This part closes one port of a brass air fitting and guides the release collar. Measure from the outer face of the grip washer's rim, plus toward the mouth.

- **Washer:** leave it 0.2 mm of play. Its teeth bend away from you; the backs of the bends have a 1.25 mm radius and start at 15.9 mm across. Support them when the tube pulls.
- **Body:** 18.5 mm bore, then a 45° step from +1.25 out to 19.2 mm. That bore runs on to the end at +4.05, as a thin, ductile brass wall.
- **Collar:** a 14.2 mm plastic barrel with a 14.8 mm barb, snapped in from outside. Stop the barb's outer face at +2.8. Stop the collar's 15.8 mm shoulder at +5.65 on the way in. The barb needs room for 1 mm of travel.

The outward load is 516 N in service and 1,206 N at proof, for good. Air, -20 to +80 °C. Quantity: 300,000 a year.

Small coaxial steps that must agree with each other suit turning from bar, in one set-up with the inner end out. C360 brass cuts freely, and nickel covers the rim that shows.

The body is 18.44 mm across, a slip fit in the bore. A 19.1 mm flange lands on the 45° step. Beyond it a 22° cone runs down to 16.6 mm, so the body's thin wall can be crimped inward over the flange and hold the load.

The inner face carries a low ridge, hollowed to 1.25 mm radius, which backs the first 26° of the washer's bends.

The 14.4 mm bore guides the barrel with 0.1 mm per side. Behind it a 15.2 mm recess gives the barb room, and its square outer end stops the barb. The recess starts with a 20° ramp that a boring bar can follow. A lead-in at the rim squeezes the barb as it enters, and leaves 0.8 mm of wall there. The rim itself stops the collar's shoulder.

CAD program (CadQuery, mm):

```python
"""Sleeve. Axis Z, from its inner face, which lies at the brief's +0.2; plus is toward the mouth in both.

Stations (_AT) are measured from the centre of the fitting; the brief's datum is at station 20.35.
"""

from math import cos, pi, radians, sin, tan
import cadquery as cq


def slope(angle):
    return tan(radians(angle))


def cone_at(d):
    """The station at which the sleeve's cone has this diameter."""
    return RIM_AT - (d - RIM_TOP_D) / 2 / slope(CONE_ANGLE)


LANDING_D, LANDING_AT = 19.2, 21.6  # the sleeve's flange lands on this 45 degree step
SEAT_D = 18.5
LEAD_IN, LEAD_ANGLE = 0.3, 30  # chamfer that leads the sleeve into the body's bore
LEAD = LEAD_IN * slope(LEAD_ANGLE)
RING_AT = 15.6
RING_H = 4.5
STRIP_T, WASHER_RIM, WASHER_PLAY = 0.25, 0.85, 0.2  # the rim rolls within its play
WASHER_D = SEAT_D
TEETH = 12
ROOT_W = 1.2
BEND_R = 4 * STRIP_T
WASHER_AT = RING_AT + RING_H
RIM_INNER_R = WASHER_D / 2 - WASHER_RIM / cos(pi / TEETH)
ROOT_X = RIM_INNER_R - ROOT_W / 2 * tan(pi / TEETH)  # where a tooth's flanks meet the links
BEND_X = ROOT_X - 1.1 * STRIP_T  # where its bend starts
BACK_R = BEND_R + STRIP_T
RIM_TOP_D, RIM_AT, CONE_ANGLE = 16.6, 26.0, 22
SLEEVE_D, SLEEVE_FLANGE_D = SEAT_D - 0.06, LANDING_D - 0.1
SLEEVE_BORE, SLEEVE_LEAD, RAMP_ANGLE = 14.4, 0.3, 20
RECESS_D, RECESS_L, RIDGE_L = 15.2, 2.6, 0.3  # room for the collar's barb, behind the ridge
CRADLE_ANGLE = 26  # the ridge is hollowed to the teeth, and backs so much of their bends when the tube pulls
RIDGE_R, RIDGE_H = BEND_X - BACK_R * sin(radians(CRADLE_ANGLE)), BACK_R * (1 - cos(radians(CRADLE_ANGLE)))
SLEEVE_AT = WASHER_AT + STRIP_T + WASHER_PLAY
SLEEVE_L = RIM_AT - SLEEVE_AT
SLEEVE_OUTSIDE = [(SLEEVE_D / 2 - LEAD, 0), (SLEEVE_D / 2, LEAD_IN),
                  *((d / 2, LANDING_AT + (d - SEAT_D) / 2 - SLEEVE_AT) for d in (SLEEVE_D, SLEEVE_FLANGE_D)),
                  *((d / 2, cone_at(d) - SLEEVE_AT) for d in (SLEEVE_FLANGE_D, RIM_TOP_D))]
SLEEVE_INSIDE = [(SLEEVE_BORE / 2, -RIDGE_H), (SLEEVE_BORE / 2, RIDGE_L),
                 (RECESS_D / 2, RIDGE_L + (RECESS_D - SLEEVE_BORE) / 2 / slope(RAMP_ANGLE)), (RECESS_D / 2, RECESS_L),
                 (SLEEVE_BORE / 2, RECESS_L), (SLEEVE_BORE / 2, SLEEVE_L - SLEEVE_LEAD / slope(RAMP_ANGLE)),
                 (SLEEVE_BORE / 2 + SLEEVE_LEAD, SLEEVE_L)]

half_cradle = radians(CRADLE_ANGLE / 2)

result = (
    cq.Workplane("XZ")
    .polyline([(BEND_X, 0), *SLEEVE_OUTSIDE, *reversed(SLEEVE_INSIDE), (RIDGE_R, -RIDGE_H)])
    .threePointArc((BEND_X - BACK_R * sin(half_cradle), -BACK_R * (1 - cos(half_cradle))), (BEND_X, 0))
    .close()
    .revolve(360, (0, 0), (0, 1))
)
```
